Back shell of a child's infrared remote, with the bay for two AA cells. Datum: lower end of the remote, on the seam with the face; depths go back.

The face is 48 mm wide and 95 high, with a lip 1.2 mm high just inside its edge. Its bosses, up to 5.4 mm wide, end 3.5 deep at x = ±10.3, z = 83.3 and x = ±12, z = 9.5; 2.6 mm screws come from behind. The upper two pass through the circuit board, whose back lies 0.25 in front of the seam and needs support under the keys, z = 32 to 85.

The door is 32.4 x 60.2 x 1.5 mm, centred on z = 46.5, with an 11 mm hook at its top. A lug at its foot, 18 mm wide and narrowing to 6, reaches down to z = 8.7; a cup in it, 7.6 wide and 4 deep, holds an M2.5 captive screw at z = 12.7. Cells are up to 14.5 x 50.5; bought contact plates, 12 high and 0.4 thick, bring the bay to 56.6 long with their springs. One, 26 wide, bridges the cells at the top; two, 11 wide, stand at the foot, with 2 mm solder tags that go through the bay's roof to the board. An infrared lamp, 3 mm, looks out at the top, on the seam. Depth at most 23. It must survive 850 mm drops; 60,000 a year.

The cells set the depth. Their bay is 16.8 mm deep with a 1.4 mm roof, which in a shell of 19.2 leaves 1 mm to the seam. Three low ribs on that roof carry the board from z = 29 to 73, so a hard press on most keys goes straight into the bay. The top key, z = 80 to 85, lies beyond them, between the upper two screw tubes.

The bay's end walls have T-slots for both edges of each contact plate; the plates slide in from the door's side and stop at the slots' ends. The door lies in a recess 1.5 mm deep. A slot takes its hook, and a boss holds a threaded insert for the screw. The insert goes in from inside, so the screw pulls it onto its shoulder and not out.

Without marks, a parent would have only the springs to tell which way round the cells go. The bay's roof therefore has the outline of each cell with +, - and 1.5 V: plus at the foot for the cell at x = 7.5, at the top for the one at x = -7.5. The marks are sunk 0.3 mm, which leaves 1.1 of the roof; raised as much, they would cut the play of a 14.5 mm cell between roof and door from 0.8 to 0.5.

Four screw tubes reach the face's bosses. The upper pair go on through the seam's level to the board and support it.

ABS with 2 mm walls is the usual choice for such drops, but the rebate at the seam leaves 0.9 mm, the bay's walls have 1.4 and its roof 1.1 at the marks; drop tests with the cells in must still show that it holds. The cavity forms bay and screw wells together, so a two-plate mould is enough. Half the lamp's 3.2 mm hole lies in the seam.

The part in CadQuery (millimetres):

```python
"""Remote rear: z goes up from its lower end, y back from the seam.

The bay is drawn in a frame of its own: z = 0 is the door's outer face, and the cells lie along y. REMOTE_BAY sets it in place, with its +y down and its z forward.
"""

import math
import cadquery as cq

DRAFT = 0.7
SEAT_CORNER_R, RIB_R = 0.6, 0.4  # inside corners: beside what sits in them, and at the roots of ribs
GATE_WAY_W = 5
GATE_WAY_GAP = 0.7
FLAT = cq.Plane.named("XY")
FACE = cq.Plane.named("XZ")  # sketches seen from the front; heights above it point forward
LIP_H = 1.2
LIP_PLAY = 0.15
CLEAR_D = 2.9
BOSS_D = 5.4
WELL_D, WELL_OUT, WELL_FLOOR, SPIGOT = 5.8, 8.4, 1.8, 1.0
LED_D = 3
CELL_L = 50.3
CELL_PITCH = 15
CONTACT_T = 0.4
CONTACT_W = 11
CONTACT_H = 12
CONTACT_PIP = 0.5
BRIDGE_W = CELL_PITCH + CONTACT_W
TAG_W = 2
SPRING_FITTED = 5
SLOT_PLAY, SLOT_LIP, SLOT_LAP, SLOT_MOUTH = 0.05, 1.5, 1, 4  # both edges of a plate run in slots
BAY_L, BAY_DEPTH, BAY_WALL, CELL_HEIGHT = CELL_L + SPRING_FITTED + CONTACT_PIP + 2 * CONTACT_T, 16.8, 1.4, 9.2
BAY_CORNER = 0.7  # between a bay's roof and its walls
DOOR_T, DOOR_LAP, DOOR_TAB, DOOR_SCREW, DOOR_BOSS, DOOR_CUP = 1.5, (1, 1.8), 11, 33.8, 4, 7.6
DOOR_LUG = (18, 6)
INSERT_D, INSERT_L, INSERT_Z = 3.5, 4, 7.5  # set in from the inside, so that the screw draws it onto its shoulder
REMOTE_H = 95
REMOTE_REAR = 19.2
REMOTE_WALL, REMOTE_LIP = 2, 0.95
REMOTE = [(-7, 0, 20), (7, 0, 20), (18.7, 3, 8), (23.5, 42, 200), (24, REMOTE_H, 17), (-24, REMOTE_H, 17), (-23.5, 42, 200), (-18.7, 3, 8)]
DIAL_Z = 73
STEM_END = 29
PLATE_SCREWS, GRIP_SCREWS, REMOTE_JOINT = [(-10.3, 83.3), (10.3, 83.3)], [(-12, 9.5), (12, 9.5)], 3.5
REMOTE_BAY_Z = 46.5
REMOTE_TABS = (0,)
REMOTE_BOARD_Y = 0.25
MARK_DEPTH, MARK_W, MARK_DRAFT = 0.3, 0.6, 10  # of the marks sunk in the bay's roof
CELL_MARK = [(-6, -21), (6, -21), (6, 20), (2.2, 20), (2.2, 21.2), (-2.2, 21.2), (-2.2, 20), (-6, 20)]  # a cell with its plus up, at 0.84 of its size to clear the rib beside it
POLE_MARKS = [(-2, 13.7, 2, 14.3), (-0.3, 12, 0.3, 16), (-2, -14.3, 2, -13.7)]  # the two bars of the +, and the -
VOLTS_MARK = [[(-4, -2), (-3.4, -2), (-3.4, 2), (-4, 2), (-4.8, 1.4), (-4.8, 0.7), (-4, 1.3)], [(-2.7, -2), (-2.1, -2), (-2.1, -1.4), (-2.7, -1.4)],
              [(-1.4, -2), (1, -2), (1, 0.3), (-0.8, 0.3), (-0.8, 1.4), (1, 1.4), (1, 2), (-1.4, 2), (-1.4, -0.3), (0.4, -0.3), (0.4, -1.4), (-1.4, -1.4)],
              [(3.2, -2), (3.8, -2), (4.8, 2), (4.2, 2), (3.5, -0.8), (2.8, 2), (2.2, 2)]]  # 1.5 V


def tan(degrees):
    return math.tan(math.radians(degrees))


def grown(points, grow):
    """An anticlockwise outline of corners (x, y, radius), moved outward by grow."""
    out = []
    for a, b, c in zip(points[-1:] + points[:-1], points, points[1:] + points[:1]):
        at = cq.Vector(b[0], b[1])
        u, v = (at - cq.Vector(a[0], a[1])).normalized(), (cq.Vector(c[0], c[1]) - at).normalized()
        spot = at + cq.Vector(u.y + v.y, -u.x - v.x) * (grow / (1 + u.dot(v)))
        out.append((spot.x, spot.y, max(b[2] + math.copysign(1, u.cross(v).z) * grow, 0.3) if b[2:] and b[2] else 0))
    return out


def outline(points, grow=0):
    """The wire through such corners."""
    points, corners, edges = grown(points, grow), [], []
    for a, b, c in zip(points[-1:] + points[:-1], points, points[1:] + points[:1]):
        at = cq.Vector(b[0], b[1])
        u, v = (cq.Vector(a[0], a[1]) - at).normalized(), (cq.Vector(c[0], c[1]) - at).normalized()
        half = u.getAngle(v) / 2
        reach = b[2] / math.tan(half)
        corners.append((at + u * reach, at + (u + v).normalized() * (b[2] / math.sin(half) - b[2]), at + v * reach) if b[2] else (at,))
    for here, following in zip(corners, corners[1:] + corners[:1]):
        if len(here) > 1:
            edges.append(cq.Edge.makeThreePointArc(*here))
        edges.append(cq.Edge.makeLine(here[-1], following[0]))
    return cq.Wire.assembleEdges(edges)


def rect(x0, y0, x1, y1, r=0):
    (x0, x1), (y0, y1) = sorted((x0, x1)), sorted((y0, y1))
    return [(x0, y0, r), (x1, y0, r), (x1, y1, r), (x0, y1, r)]


def flipped(points):
    return [(-p[0], *p[1:]) for p in reversed(points)]


def placed(body, where):
    return cq.Workplane(obj=body.val().moved(where))


def gathered(bodies):
    """Several bodies on one stack, to be joined or cut together."""
    return cq.Workplane().newObject([body.val() for body in bodies])


def block(plane, points, root, tip, draft=DRAFT, grow=0):
    """A drafted prism between two heights above a plane, with the given outline at its tip."""
    foot = outline(points, grow + abs(tip - root) * tan(draft)).moved(cq.Location(cq.Vector(0, 0, root)))
    if draft:
        top = outline(points, grow).moved(cq.Location(cq.Vector(0, 0, tip)))
        body = cq.Solid.makeLoft([foot, top], True)
    else:
        body = cq.Solid.extrudeLinear(foot, [], cq.Vector(0, 0, tip - root))
    return cq.Workplane(obj=body.moved(cq.Location(plane)))


def pillar(plane, at, d, root, tip, draft=DRAFT):
    """A boss, or the pin of a hole: d across at its tip, thicker toward its root."""
    base, way, length = cq.Vector(*at, root), cq.Vector(0, 0, tip - root), abs(tip - root)
    if draft:
        body = cq.Solid.makeCone(d / 2 + length * tan(draft), d / 2, length, base, way)
    else:
        body = cq.Solid.makeCylinder(d / 2, length, base, way)
    return cq.Workplane(obj=body.moved(cq.Location(plane)))


def footed(body, level, radius, way=1):
    """A wall, post or rib with a fillet round its foot, where it leaves a level face upward or, with way -1, downward."""
    box = body.val().BoundingBox()
    ground = block(FLAT, rect(box.xmin - 3, box.ymin - 3, box.xmax + 3, box.ymax + 3), level - 3 * way, level, 0)
    whole = body.union(ground)
    edges = [e for f in whole.faces().vals() if abs(f.Center().z - level) < 1e-4 for w in f.innerWires() for e in w.Edges()]
    return whole.newObject(edges).fillet(radius).cut(ground)


def gate_way(plane, edge, mouth, floor):
    """The groove in a seat that clears the gate's mark on the piece in it, whose edge crosses the plane's x axis at edge."""
    return block(plane, rect(edge - 1, -GATE_WAY_W / 2, edge + GATE_WAY_GAP, GATE_WAY_W / 2, 0.4), mouth, floor, 1)


def well(plane, at, joint, mouth, socket=SPIGOT):
    """A screw well that meets a boss at the height joint. Gives its tube and what is cored out of it."""
    tube = pillar(plane, at, WELL_OUT, mouth, joint + socket)
    hollows = [pillar(plane, at, WELL_D, mouth - 1, joint - WELL_FLOOR), pillar(plane, at, CLEAR_D, joint - 3, joint + 0.5, 0),
               pillar(plane, at, BOSS_D + 0.2, joint + socket + 0.5, joint, 2)]
    return tube, hollows


def cell_x(count):
    return [(k - (count - 1) / 2) * CELL_PITCH for k in range(count)]


def contact_spots(count):
    """Bridges and ends of a series of cells, each as (x, end of the bay); the first cell's plus is at +y."""
    xs = cell_x(count)
    return [((a + b) / 2, -(-1) ** k) for k, (a, b) in enumerate(zip(xs, xs[1:]))], [(xs[0], 1), (xs[-1], (-1) ** count)]


def bay_outline(count, grow=0):
    return rect(-count * CELL_PITCH / 2 - 0.2 - grow, -BAY_L / 2 - grow, count * CELL_PITCH / 2 + 0.2 + grow, BAY_L / 2 + grow, 0.8 + grow)


def door_outline(count):
    """The plate with the lug round its screw."""
    x, y = count * CELL_PITCH / 2 + 0.2 + DOOR_LAP[0], BAY_L / 2 + DOOR_LAP[1]
    half = [(x, -y, 1.5), (x, y, 1.5), (DOOR_LUG[0] / 2, y, 2.5), (DOOR_LUG[1] / 2, DOOR_SCREW + DOOR_CUP / 2 + 0.2, 2.5)]
    return half + flipped(half)


def contact_holders(count):
    """The pads on a bay's end walls, each with a T-slot for every plate; a plate goes in from the door's side and stops at its slot's end."""
    wall, half, pads = BAY_L / 2, count * CELL_PITCH / 2 + 1, []
    plates = [(*spot, width) for spots, width in zip(contact_spots(count), (BRIDGE_W, CONTACT_W)) for spot in spots]
    for end in (-1, 1):
        pad = block(FLAT, rect(-half, end * (wall + 0.7), half, end * (wall - SLOT_LIP)), BAY_DEPTH + 1, SLOT_MOUTH, 0.5)
        for x, width in ((x, width) for x, at, width in plates if at == end):
            pad = pad.cut(block(FLAT, rect(x - width / 2 - SLOT_PLAY, end * (wall + 2), x + width / 2 + SLOT_PLAY, end * (wall - CONTACT_T - SLOT_PLAY)), 0, CELL_HEIGHT + CONTACT_H / 2, 0.5))
            pad = pad.cut(block(FLAT, rect(x - width / 2 + SLOT_LAP, end * (wall + 2), x + width / 2 - SLOT_LAP, end * (wall - 3)), 0, BAY_DEPTH + 2, 0.5))
        pads.append(pad)
    return pads


def bay(count, tabs, skin):
    """The walls of a bay for AA cells in a shell of that thickness, and what is cored out of them."""
    screw, edge, boss_top = (0, DOOR_SCREW), BAY_L / 2 + DOOR_LAP[1] + 0.15, INSERT_Z + INSERT_L
    box = block(FLAT, bay_outline(count, BAY_WALL), 0.5, BAY_DEPTH + BAY_WALL).edges(">Z").fillet(BAY_CORNER + BAY_WALL - 0.2)
    room = block(FLAT, bay_outline(count), -1, BAY_DEPTH).edges(">Z").fillet(BAY_CORNER)
    frame = footed(block(FLAT, door_outline(count), 0.5, DOOR_T + 1.4, 3, 1.4), skin, SEAT_CORNER_R).union(footed(box, DOOR_T + 1.4, SEAT_CORNER_R))
    for x in tabs:
        frame = frame.cut(block(FLAT, rect(x - DOOR_TAB / 2 - 0.3, -edge - 5, x + DOOR_TAB / 2 + 0.3, -edge + 1), 0, skin + 1.7, 0))
    walls = [frame, pillar(FLAT, screw, DOOR_CUP + 3, 0.5, DOOR_BOSS + 1.4),
             pillar(FLAT, screw, 2 * INSERT_D, DOOR_BOSS, boss_top), block(FLAT, rect(-2, BAY_L / 2 + 0.7, 2, DOOR_SCREW), DOOR_BOSS, boss_top)]
    dividers = [footed(block(FLAT, rect(x - 0.5, end * (BAY_L / 2 - 2), x + 0.5, -end * BAY_L / 2), BAY_DEPTH + 1, CELL_HEIGHT + 3, 2), BAY_DEPTH, RIB_R, -1) for x, end in contact_spots(count)[0]]
    hollows = [room.cut(gathered(dividers)).cut(gathered(contact_holders(count))), block(FLAT, door_outline(count), -1, DOOR_T, 1, 0.15), gate_way(FLAT, door_outline(count)[0][0], -1, DOOR_T - 0.3),
               pillar(FLAT, screw, DOOR_CUP + 0.5, -1, DOOR_BOSS, 2), pillar(FLAT, screw, CLEAR_D, DOOR_BOSS - 1, INSERT_Z, 2), pillar(FLAT, screw, INSERT_D, INSERT_Z, boss_top + 1, 0)]
    hollows += [block(FLAT, rect(x - DOOR_TAB / 2 - 0.3, -edge, x + DOOR_TAB / 2 + 0.3, 1 - BAY_L / 2), -1, skin + 1.7, 0) for x in tabs]
    hollows += [block(FLAT, rect(x - TAG_W / 2 - 0.15, end * BAY_L / 2, x + TAG_W / 2 + 0.15, end * (BAY_L / 2 - BAY_CORNER - 0.1)), BAY_DEPTH - 1, BAY_DEPTH + 3, 0) for x, end in contact_spots(count)[1]]
    return walls, hollows


REMOTE_BAY = cq.Location(cq.Plane(origin=(0, REMOTE_REAR, REMOTE_BAY_Z), xDir=(-1, 0, 0), normal=(0, -1, 0)))


def remote_form(inset, past=0):
    depth = REMOTE_REAR - inset
    return block(FACE, REMOTE, past, -depth, 1, -inset - depth * tan(1)).edges(">Y").fillet(3.2 - inset)


def emitter_hole():
    return pillar(FLAT, (0, 0), LED_D + 0.2, REMOTE_H - 3, REMOTE_H + 2, 0)


def remote_wells():
    return [well(FACE, at, -REMOTE_JOINT, -REMOTE_REAR, REMOTE_JOINT + REMOTE_BOARD_Y) for at in PLATE_SCREWS] + [well(FACE, at, -REMOTE_JOINT, -REMOTE_REAR) for at in GRIP_SCREWS]


def remote_footed(body, level, radius):
    """A part of the remote with a fillet round its foot, at a level of the bay's frame."""
    return placed(footed(placed(body, REMOTE_BAY.inverse), level, radius), REMOTE_BAY)


def cell_marks():
    """What is sunk in the bay's roof for each cell: its outline, poles and voltage, drawn as they are read from behind."""
    roof, marks = cq.Plane(origin=(0, REMOTE_REAR - BAY_DEPTH, REMOTE_BAY_Z), xDir=(-1, 0, 0), normal=(0, 1, 0)), []
    for x, way in zip(cell_x(2), (-1, 1)):  # the first cell has its plus at the foot, the second at the top
        cell = [(x + way * a, way * b) for a, b in CELL_MARK]
        marks.append(block(roof, cell, 0.1, -MARK_DEPTH, MARK_DRAFT).cut(block(roof, cell, 0.2, -MARK_DEPTH - 0.1, -MARK_DRAFT, -MARK_W)))
        signs = [rect(x + a, way * b, x + c, way * d) for a, b, c, d in POLE_MARKS] + [[(x + a, b) for a, b in sign] for sign in VOLTS_MARK]
        marks += [block(roof, sign, 0.1, -MARK_DEPTH, MARK_DRAFT) for sign in signs]
    return marks


walls, hollows = bay(2, REMOTE_TABS, REMOTE_WALL)
wells = remote_wells()
ribs = [block(FACE, rect(x - 0.6, STEM_END, x + 0.6, DIAL_Z), BAY_DEPTH + 1 - REMOTE_REAR, REMOTE_BOARD_Y) for x in (-12, 0, 12)]  # carry the board
cavity = remote_form(REMOTE_WALL, 1).cut(gathered([placed(body, REMOTE_BAY) for body in walls]))
lip = block(FACE, REMOTE, 0.1, -LIP_H - 0.2, 0, REMOTE_LIP + LIP_PLAY - REMOTE_WALL).cut(block(FACE, REMOTE, 1, -2, 0, -REMOTE_WALL - 0.3))

result = (
    remote_form(0)
    .cut(cavity)
    .union(gathered([remote_footed(tube, REMOTE_WALL, SEAT_CORNER_R) for tube, _ in wells]))
    .union(gathered([remote_footed(rib, BAY_DEPTH + BAY_WALL, RIB_R) for rib in ribs]))
    .cut(lip)
    .cut(gathered([placed(body, REMOTE_BAY) for body in hollows]))
    .cut(gathered(cell_marks()))
    .cut(gathered([emitter_hole(), *(cut for _, cuts in wells for cut in cuts)]))
)
```
